A mapping drone needs a shelf in its fuselage for the electronics. Distances run back from the front frame's rear face, and sideways from the centreline.

- It spans 245 mm between two frames. Each has two slots, 20.2 x 3.2 mm and 4 deep, 35 each side.
- A power board, 86 x 134 mm, stands on four M3 spacers at 9 and 83 back, 61 each side. Allow 0.3 kg.
- Two 6.5 mm leads rise to the board at 13 back, 19 each side.
- Thin leads for the camera and sensors drop through at about 98 back, within 30 each side.
- An autopilot, 94 x 44 mm, 75 g, is taped on at 158 back. A radio, 57 x 32, and a receiver, 46 x 26, sit at 168 back, 48 left and right.
- A 1.5 mm hatch cord is tied at 115 back, 62 right.
- The fuselage leaves 150 mm of width. Flight load is 3.8 g.
- 150 a year.

The tray is a light floor that also has to locate itself between two frames. I laser-cut it from 3 mm plywood, 245 x 140 mm, with two 20 mm tabs at each end that fill the frames' slots. No jig is needed for bonding.

A 72 x 90 mm window under the board passes the two heavy leads and leaves 25 mm of wood on each side for the spacers' 3.4 mm holes. About 0.42 kg at 3.8 g is 16 N. Spread over the span, that is 480 N·mm at most, or 9 MPa on the two 18 mm strips beside the slot for the thin leads.

A slot of 16 x 104 mm, 98 back, lets the thin leads down. Another window, 22 x 110 mm, lightens the rear end. Between them 108 mm of floor stays whole, so the 94 mm autopilot and both radios have a full surface for their tape. The cord gets a 3.4 mm hole of its own, 8 mm from the edge.

The part in CadQuery (millimetres):

```python
"""Avionics tray. x runs forward and y to the left. Frames are placed by their rear faces, so the brief's datum lies at x = -97."""

import cadquery as cq

PLY = 3
HEAVY_PLY = 4
MAIN_FRAME = -97
REAR_FRAME = -346
AVIONICS_W = 140
TAB_W = 20
TAB_Y = 35
BOARD_X = -143
BOARD_HOLES = (74, 122)
CORD_ANCHOR = (-212, -62)


def rounded(width, height, radius, x):
    return (
        cq.Workplane("XY", origin=(x, 0, 0))
        .rect(width, height)
        .extrude(PLY)
        .edges("|Z")
        .fillet(radius)
    )


def board_screws():
    return [(BOARD_X + i * BOARD_HOLES[0] / 2, j * BOARD_HOLES[1] / 2) for i in (1, -1) for j in (1, -1)]


back = REAR_FRAME + HEAVY_PLY
front = MAIN_FRAME + HEAVY_PLY

outline = (
    cq.Workplane("XY")
    .center((MAIN_FRAME + back) / 2, 0)
    .rect(MAIN_FRAME - back, AVIONICS_W)
    .extrude(PLY)
)

# each strip runs the full length and ends in a tab at both frames
tabs = (
    cq.Workplane("XY")
    .pushPoints([((front + REAR_FRAME) / 2, y) for y in (-TAB_Y, TAB_Y)])
    .rect(front - REAR_FRAME, TAB_W)
    .extrude(PLY)
)

result = (
    outline.union(tabs)
    .cut(rounded(72, 90, 8, BOARD_X + 3))
    .cut(rounded(16, 104, 7, -195))
    .cut(rounded(22, 110, 8, -322))
    .faces(">Z")
    .workplane(origin=(0, 0, 0))
    .pushPoints([*board_screws(), CORD_ANCHOR])
    .hole(3.4)
)
```
